The lowest point of a drone's spray tank is a round sump, 48 mm across, with a 25 mm hole in its floor. Your part closes it and hands the liquid to two pumps.

Zero is the face that presses the gasket, with the tank above. The gasket is foam, 30 mm bore, 54 mm outside, 6 mm thick, squeezed to 4 mm. A union nut lifts the part: its bore is 44 mm, and 3 mm below zero it has a ledge that widens to 52.7 mm. Two windows of 55° in that ledge let something pass from below. The nut ends 6 mm below zero and is 67 mm across its grips. The hoses must not turn while the nut is tightened.

Both suction hoses leave aft, side by side, 12 mm bore and 15 mm outside, with ear clamps. Each carries 12 L/min of pesticide or fertiliser under slight head. We need 20,000 a year.

The part has to hang in the nut without turning with it. Its flange is 43.6 mm across, so it passes the nut's bore. Two ears of 50° enter through the windows; a 60° turn then sets them on the ledge, and from there the nut slides round under them.

Below the flange is a small bowl, 21 mm deep inside with a wall of about 3 mm, from which both pumps draw at the tank's lowest point. Two spigots leave it aft, 14 mm below the sealing face and 19 mm apart, which leaves 4 mm between the hoses. They taper from 12.7 to about 12 mm to grip the hose. The hoses pass less than 1 mm under the nut, so the clamps must sit beyond its grips, on the last 8 mm of the spigots, which end 42 mm from the axis.

Their bores narrow to 8.2 mm, where 12 L/min runs at 200 cm³/s / 53 mm² = 3.8 m/s.

It is moulded in polypropylene for the chemicals. The bowl draws downward, and one slide pulls both parallel bores.

The part in FreeCAD (millimetres):

```python
"""Sump cap. Its flange, z = 0, presses the gasket on the sump."""

import math
import FreeCAD as App
import Part
from FreeCAD import Vector

SIDES = 1, -1
SUMP_D = 48
BOWL_R = 15
SUMP_SPAN = 55
SUMP_FLANGE, SUMP_EARS = 43.6, 60  # the cap's flange, and the angle of its two ears on the nut's ledge

ORIGIN = Vector(0, 0, 0)
Z = Vector(0, 0, 1)


def tan(degrees):
    return math.tan(math.radians(degrees))


def bowl(r0, r1, z0, z1, radius):
    """A cone from r0 at z0 to r1 at z1, its bottom edge rounded."""
    cone = Part.makeCone(r0, r1, z1 - z0, Vector(0, 0, z0))
    return cone.makeFillet(radius, [e for e in cone.Edges if abs(e.CenterOfMass.z - z0) < 0.01])


def posts(spots, d, y0, y1, draft):
    """Round bosses along y, d across at y0 and narrowing toward y1."""
    length = abs(y1 - y0)
    along = Vector(0, math.copysign(1, y1 - y0), 0)
    return [Part.makeCone(d / 2, d / 2 - length * tan(draft), length, Vector(x, y0, z), along) for x, z in spots]


def sectors(profile, middle, span):
    """A half section revolved about z through span degrees, at middle and opposite."""
    points = [Vector(r, 0, z) for r, z in profile]
    face = Part.Face(Part.makePolygon(points + points[:1]))
    return [face.rotated(ORIGIN, Z, middle + turned - span / 2).revolve(ORIGIN, Z, span) for turned in (0, 180)]


SUMP_OUTLETS = [(side * 9.5, -14) for side in SIDES]

cap = bowl(BOWL_R + 2.5, BOWL_R + 3, -24, -3, 3)
flange = Part.makeCone(SUMP_FLANGE / 2 - 0.1, SUMP_FLANGE / 2, 3, Vector(0, 0, -3))
ears = sectors([(BOWL_R, -3), (SUMP_D / 2 + 1.9, -3), (SUMP_D / 2 + 2, 0), (BOWL_R, 0)], SUMP_EARS, SUMP_SPAN - 5)
cap = cap.multiFuse([flange] + ears + posts(SUMP_OUTLETS, 12.7, 5, 42, 0.6)).removeSplitter()
cap = cap.cut(bowl(BOWL_R - 0.5, BOWL_R, -21, 1, 1))
for bore in posts(SUMP_OUTLETS, 9, 43, 6, 0.6):
    cap = cap.cut(bore)

result = cap.removeSplitter()
Part.show(result)
```
